- Floor that carries two fuel cell stacks, their fans and two circuit boards inside a drone's belly. 100 a year.
- Datum: plate centre; x sideways, y aft, in mm.
- Hung by M5 studs at (±85, ±246).
- Stacks stand on top, centred at y = ±119, with M5 threads at (±60, ±14) and (±60, ±224). A plate joins their tops.
- Fans hang below the stacks: throat 150, four M4 threads on a 162 circle at 45°.
- Boards of 224 x 56 lie above at y = ±285, held 8 above the plate's underside at (±105, ±22) and (±36, ±22) from their centres.
- 6 mm hoses end at (-78, 191) and (78, -191), in rubber sleeves of 10.
- Room: 260 x 636, corner radius 35.
- Load: about 10 kg, at 3 g in a hard landing.
- Warm, damp air.

About 300 N hangs here in a hard landing, over 492 mm between studs. A thin sheet alone would sag, but the stacks are stiff blocks joined at the top, so plate and stacks work as one deep beam. The sheet then only has to be its lower chord, and 2.5 mm 6061 will do.

It is laser-cut flat, 232 x 628 mm with 16 mm corners, and anodised against the damp. Two 150 mm openings match the fan throats, so the plate doesn't choke the air; 41 mm of metal stays on each side of them. The fan screws' holes come within 4 mm of the openings, which is enough for a light fan.

The boards stand on clinched posts. Their 4.2 mm holes need a closer size than the laser gives, so they are drilled afterwards. A 200 x 28 mm slot lies under each board.

The model, in build123d:

```python
"""Keel plate."""

import math
from typing import NamedTuple
from build123d import *

SIDES = (1, -1)
DOWN = (0, 0, -1)
PITCH = {3: 0.5, 4: 0.7, 5: 0.8, 6: 1.0, 10: 1.0, 12: 0.75, 18: 1.5}  # ISO metric; from M10 up they are fine threads
CLEAR = {3: 3.4, 4: 4.5, 5: 5.5, 6: 6.6}  # ISO 273, medium


def sin(degrees):
    return math.sin(math.radians(degrees))


def cos(degrees):
    return math.cos(math.radians(degrees))


def polar(radius, degrees):
    return radius * cos(degrees), radius * sin(degrees)


def corners(x, y):
    return [(sx * x, sy * y) for sx in SIDES for sy in SIDES]


def at_z(points, z):
    return [(x, y, z) for x, y in points]


class Bore(NamedTuple):
    """A hole from a point on a face. Its kind is drill, ream, tap or seat (flat-bottomed)."""

    at: tuple
    way: tuple
    d: float
    depth: float
    kind: str
    through: bool

    @property
    def core(self):
        return round(self.d - PITCH[self.d], 1)

    @property
    def drilled_depth(self):
        return self.depth + (2 * PITCH[self.d] if self.kind == "tap" and not self.through else 0)


def drilled(points, way, d, depth, through=True):
    return [Bore(tuple(p), tuple(way), d, depth, "drill", through) for p in points]


def cut_bores(bores):
    """Cuts the holes from the open part. A blind thread has its tap drill's room under it."""
    cutters = []
    for bore in bores:
        way = Vector(bore.way)
        mouth = Plane(bore.at, z_dir=way)
        cutters.append(Solid.make_cylinder(bore.d / 2, bore.depth, mouth))
        if bore.drilled_depth > bore.depth:
            cutters.append(Solid.make_cylinder(bore.core / 2, bore.drilled_depth, mouth))
    add(cutters, mode=Mode.SUBTRACT)


PLATE_T = 2.5
BULKHEAD_Y = 246
KEEL_W = 232
KEEL_L = 628
PILLAR_X = 85
STACK_Y = 119
CELLS_L = 190
END_PLATE_T = 20
STACK_SCREW_X = 60
PURGE_AT = (-78, STACK_Y + 72)
PURGE_HOLE_D = 10
FAN_THROAT_D = 150
FAN_SCREW_CIRCLE = 162
FAN_SCREWS = [polar(FAN_SCREW_CIRCLE / 2, a) for a in (45, 135, 225, 315)]
BOARD_W = 224
BOARD_Y = 285
POST_D = 4.2
BOARD_SCREWS = corners(105, 22) + corners(36, 22)
STACK_SCREWS = [(x, s * STACK_Y + y) for s in SIDES for x, y in corners(STACK_SCREW_X, (CELLS_L + END_PLATE_T) / 2)]
KEEL_FAN_SCREWS = [(x, s * STACK_Y + y) for s in SIDES for x, y in FAN_SCREWS]
KEEL_BOARD_SCREWS = [(x, s * BOARD_Y + y) for s in SIDES for x, y in BOARD_SCREWS]
KEEL_PURGES = [(s * PURGE_AT[0], s * PURGE_AT[1]) for s in SIDES]
KEEL_BORES = drilled(at_z(KEEL_BOARD_SCREWS, PLATE_T), DOWN, POST_D, PLATE_T)  # for M3 self-clinching standoffs

with BuildPart() as keel:
    with BuildSketch():
        RectangleRounded(KEEL_W, KEEL_L, 16)
        with Locations(*[(0, s * STACK_Y) for s in SIDES]):
            Circle(FAN_THROAT_D / 2, mode=Mode.SUBTRACT)
        with Locations(*STACK_SCREWS, *corners(PILLAR_X, BULKHEAD_Y)):
            Circle(CLEAR[5] / 2, mode=Mode.SUBTRACT)
        with Locations(*KEEL_FAN_SCREWS):
            Circle(CLEAR[4] / 2, mode=Mode.SUBTRACT)
        with Locations(*KEEL_PURGES):
            Circle(PURGE_HOLE_D / 2, mode=Mode.SUBTRACT)
        with Locations(*[(0, s * BOARD_Y) for s in SIDES]):
            SlotOverall(BOARD_W - 24, 28, mode=Mode.SUBTRACT)
    extrude(amount=PLATE_T)
    cut_bores(KEEL_BORES)

result = keel.part
```
